Seal the joint between a servo motor's rear bracket and the plastic cover over its encoder. The motor is IP65 there, and the bracket gets warm, up to 90 °C.

Both faces are flat. Their outline wraps a circle of 80 mm and four circles of R3.75 whose centres lie on that 80 mm circle, 25° above and below the horizontal. Only on the +x side does the bracket keep to the 80 mm circle between two of them, up to about 2 mm inside the cover's edge. At those four centres the bracket has recesses of radius 4.9, open to the outside. The cover has four M3 screws on a 70 mm circle at 45°. Round each screw a solid stop, 5.6 mm across, holds the faces 1.2 mm apart. Water can run down the screw holes. The cover's walls come in to radius 31.5 at the screws and 33.6 at the recesses, and inside the joint the encoder's base reaches radius 29.8. 20,000 a year.

Two flat faces at a fixed distance need only a flat ring, so it is cut from nitrile sheet on a steel-rule die.

The sheet is 1.5 mm thick. The stops close the joint to 1.2 mm, which squeezes it by 20 % however hard the screws are tightened.

Water enters at two places besides the rim: the open recesses and the screw holes. The bore is therefore 60.6 mm, well inside both. That leaves 4.8 mm of rubber inboard of each recess and about 1.9 mm inboard of each screw hole, lies under all the cover's walls, and clears the encoder's base by 0.5 mm. The walls press only part of that rubber: 1.5 mm at the recesses, and 32.15 - 31.5 = 0.65 mm at the screw holes. The second is too narrow to rely on against a water jet with a die-cut hole. Before the cover is moulded, its walls round the screws must grow from R3.5 to R4.5 at the joint, which presses 1.65 mm. The screw holes are 5.7 mm, so the stops pass with 0.05 mm all round and place the gasket. The outline runs 0.25 mm inside the 80 mm circle and its four corners. On the +x side it follows the cover and stands up to about 2 mm past the bracket, outside the seal.

The part in build123d (millimetres):

```python
"""Cover gasket."""

import math
from build123d import *

BODY_R = 40
TIE_ANGLE = 25
TIE_ANGLES = (TIE_ANGLE, 180 - TIE_ANGLE, 180 + TIE_ANGLE, -TIE_ANGLE)
LOBE_R = BODY_R * (1 - math.cos(math.radians(TIE_ANGLE)))
VALLEY_R = 2
COVER_INSET = 0.1
COVER_CIRCLE, COVER_ANGLES = 70, (45, 135, 225, 315)
COVER_STOP_D = 5.6  # bears on the bracket and sets the gasket's squeeze
GASKET_T, GASKET_BORE, GASKET_HOLE = 1.5, 60.6, COVER_STOP_D + 0.1  # free thickness, 1.2 as fitted


def polar(r, angle, about=(0, 0)):
    return (about[0] + r * math.cos(math.radians(angle)), about[1] + r * math.sin(math.radians(angle)))


def ring_of(r, angles):
    return [polar(r, a) for a in angles]


TIES = ring_of(BODY_R, TIE_ANGLES)
COVER_SCREWS = ring_of(COVER_CIRCLE / 2, COVER_ANGLES)


def body_section(z, inset=0.0, valley=True):
    """The body's outline at height z. The -x side is flat; the +x side follows the circle between its lobes, or is flat too if valley is False."""
    big, small = BODY_R - inset, LOBE_R - inset
    lobe, back_lobe = TIES[:2]
    flank = 2 * TIE_ANGLE
    reach = big + VALLEY_R
    turn = math.degrees(math.acos((reach**2 + BODY_R**2 - (small + VALLEY_R) ** 2) / (2 * reach * BODY_R)))
    hollow = polar(reach, TIE_ANGLE - turn)
    onto_lobe = math.degrees(math.atan2(hollow[1] - lobe[1], hollow[0] - lobe[0])) if valley else 0
    flip = lambda p: (p[0], -p[1])
    with BuildSketch() as section:
        with BuildLine() as edge:
            if valley:
                RadiusArc(polar(big, TIE_ANGLE - turn), polar(small, onto_lobe, lobe), VALLEY_R)
            CenterArc(lobe, small, onto_lobe, flank - onto_lobe)
            Line(polar(small, flank, lobe), polar(big, flank))
            CenterArc((0, 0), big, flank, 180 - 2 * flank)
            Line(polar(big, 180 - flank), polar(small, 180 - flank, back_lobe))
            CenterArc(back_lobe, small, 180 - flank, flank)
            mirror(edge.line, Plane.XZ)
            Line(polar(small, 180, back_lobe), flip(polar(small, 180, back_lobe)))
            if valley:
                CenterArc((0, 0), big, turn - TIE_ANGLE, 2 * (TIE_ANGLE - turn))
            else:
                Line(polar(small, 0, lobe), flip(polar(small, 0, lobe)))
        make_face()
    face = section.face()
    return Pos(0, 0, z) * (face if face.normal_at().Z > 0 else -face)


def pegs(places, z0, r0, z1, r1=None):
    """Upright cones or cylinders at the places, r0 at height z0 and r1 at z1."""
    (z0, r0), (z1, r1) = sorted([(z0, r0), (z1, r1 or r0)])
    one = Solid.make_cylinder(r0, z1 - z0) if r0 == r1 else Solid.make_cone(r0, r1, z1 - z0)
    return [Pos(*p, z0) * one for p in places]


with BuildPart() as part:
    extrude(body_section(0, COVER_INSET + 0.15, valley=False), amount=GASKET_T)
    add(pegs([(0, 0)], 0, GASKET_BORE / 2, GASKET_T) + pegs(COVER_SCREWS, 0, GASKET_HOLE / 2, GASKET_T), mode=Mode.SUBTRACT)

result = part.part
```
